If a robot's control fails, its turntable must be stopped at either end of its swing. This part holds the two buffers for that on the fixed deck, a steel plate 710 x 550 x 30 mm centred on the swing axis, at the corner (355, -275). A lug under the turntable, 80 mm wide and lying along a radius, starts diagonally opposite that corner. It must meet a buffer squarely after 162° either way. The buffers are 80 mm in diameter and 80 mm high, with M12 studs 18 mm long; their centres lie at 505 mm along the lug, 35 mm below the deck's top. The turntable passes 15 mm above the deck. A blow brings 1,900 J, and a buffer passes on up to 120 kN. Buffers are changed from outside. The need is 120 a year.

After 162° each way only 36° of the circle is left between the lug's two end positions, so one block serves both. It is flame cut from 80 mm S355 plate, as thick as the buffers are wide, so its edges back them fully. It reaches 5 mm above the deck, 10 mm short of the turntable.

Each flank is parallel to the lug at the moment of contact, 120 mm from the lug's middle: 80 mm of buffer and half the lug. It is 90 mm wide for an 80 mm buffer. The M12 threads are 21 mm deep for the 18 mm studs.

Two wings, 35 mm thick, run 110 mm along the deck's edges from its corner. They give the 120 kN a long weld in two directions. A 6 mm relief keeps the inner corner off the deck's own.

CAD program (CadQuery, mm):

```python
"""Waist horn. Embraces a corner of the deck, so that both its buffers are seen and changed from outside.
x and y are measured from the swing axis; z = 0 is the horn's underside, 75 mm below the deck's top."""

from math import atan2, cos, degrees, radians, sin
import cadquery as cq

def polar(radius, angle, centre=(0, 0)):
    return centre[0] + radius * cos(radians(angle)), centre[1] + radius * sin(radians(angle))


WAIST_RANGE = [-160, 160]
PITCH = {3: 0.5, 4: 0.7, 5: 0.8, 6: 1, 8: 1.25, 10: 1.5, 12: 1.75, 14: 2, 16: 2}
TAP_DRILL = {3: 2.5, 4: 3.3, 5: 4.2, 6: 5, 8: 6.8, 10: 8.5, 12: 10.2, 14: 12, 16: 14}
RUN_OUT = 3                                    # pitches that a blind hole is drilled past its thread
DECK = dict(length=710, width=550, t=30, gap=15)
OVERRUN = 2                                    # degrees from the controller's limit to the buffer
BUFFER = dict(d=80, h=80, thread=12, stud=18, name="polyurethane buffer 80x80, 92 Shore A, 2300 J at 120 kN, with M12 stud")
STOP_PLATE = 80                                # thickness of the horn's plate, and width of the lug
WAIST_STOP = dict(radius=505, z=370, flank=45, wing=(110, 35), relief=6, inner=462, outer=548, root=350, back=50)

HORN_ANGLE = -degrees(atan2(DECK["width"], DECK["length"]))
HORN_SKEW = 180 - WAIST_RANGE[1] - OVERRUN


def on_flank(way, along=0):
    """A place on the horn's flank, which is parallel to the waist lug as that meets the buffer."""
    angle = HORN_ANGLE - way * HORN_SKEW
    return polar(STOP_PLATE / 2 + BUFFER["h"], angle + way * 90, polar(WAIST_STOP["radius"] + along, angle))


HORN_SEATS = [(on_flank(way), HORN_ANGLE - way * (HORN_SKEW + 90)) for way in (1, -1)]
BUFFER_THREAD = BUFFER["stud"] + 3


def buffer_hole(place):
    """The place lies on the seat, its Z pointing outward."""
    thread = BUFFER["thread"]
    return (
        cq.Workplane(place).circle(thread / 2).extrude(-BUFFER_THREAD)
        .union(cq.Workplane(place).circle(TAP_DRILL[thread] / 2).extrude(-(BUFFER_THREAD + RUN_OUT * PITCH[thread])))
    )


(x, y), (length, width) = (DECK["length"] / 2, -DECK["width"] / 2), WAIST_STOP["wing"]
relief, flank = WAIST_STOP["relief"], WAIST_STOP["flank"]
piece = (
    cq.Workplane("XY")
    .polyline([(x, y + relief), (x + relief, y), (x, y - relief), (x - relief, y), (x - length, y), (x - length, y - width), on_flank(1, -flank), on_flank(1, flank),
               on_flank(-1, flank), on_flank(-1, -flank), (x + width, y + length), (x, y + length)])
    .close()
    .extrude(STOP_PLATE)
)
for at, angle in HORN_SEATS:
    piece = piece.cut(buffer_hole(cq.Plane(origin=(*at, STOP_PLATE / 2), xDir=(0, 0, 1), normal=(*polar(1, angle), 0))))

result = piece
```
